- Job: a screen that lets arc gas out of one pole of a 250 A circuit breaker, at the end where the supply cable is bolted on.
- Seat: it drops into a slot in the moulded base. The slot is 24.2 mm wide and 2.15 mm thick at its foot, and 24.7 by 2.6 mm at its mouth, 26 mm higher.
- Below: the foot stands on a live copper bar 20 mm wide.
- Above: covers close the mouth. A lip of the outer cover hangs in front of the top 5 mm.
- Gas passage: the channel behind is 21 mm wide. At least 200 mm² must stay open.
- Terminal side: nothing thicker than 3.5 mm, such as a dropped M4 screw, may get in.
- Environment: 400 V, and short bursts of hot gas when the breaker interrupts up to 50 kA.
- Quantity: 180,000 a year.

The screen stands on live copper in arc gas, so it has to insulate and must not soften. I chose SMC, a glass-filled thermoset, compression moulded flat with its openings.

- **Plate:** 24 x 25.9 x 2 mm. It drops freely into the tapered slot and ends 0.1 mm below the mouth. It laps about 1.4 mm behind the channel's edge on each side, so gas can't push it out.
- **Openings:** four slots of 18 x 3.4 mm give about 4 x 60 = 240 mm², above the 200 mm² asked. Their height stops an M4 screw.
- **Bars:** 1.7 mm of material is left between slots.
- **Top margin:** the highest slot ends 5.3 mm below the top edge. More than 0.4 mm higher, and the cover's lip would start to block it.

The model, in OpenSCAD:

```openscad
// Vent screen, drawn lying flat: x across the pole, z through its thickness.
// y is height above the back of the moulded base: the foot stands on the copper bar at LINE_TOP, and the slot's mouth is at JOINT.

$fn = 96;

JOINT = 50;
LINE_TOP = 24;
SCREEN_W = 24;
SCREEN_T = 2;
VENTS = [for (i = [0:3]) [0, LINE_TOP + 3.6 + 5.1 * i]];

module rect(x0, x1, y0, y1, r) {
    offset(r = r)
        offset(delta = -r)
            translate([x0, y0])
                square([x1 - x0, y1 - y0]);
}

module pad(w, h, at = [0, 0], r) {
    rect(at[0] - w / 2, at[0] + w / 2, at[1] - h / 2, at[1] + h / 2, r);
}

linear_extrude(height = SCREEN_T)
    difference() {
        rect(-SCREEN_W / 2, SCREEN_W / 2, LINE_TOP, JOINT - 0.1, 0.5);
        for (at = VENTS)
            pad(18, 3.4, at, 1);
    }
```
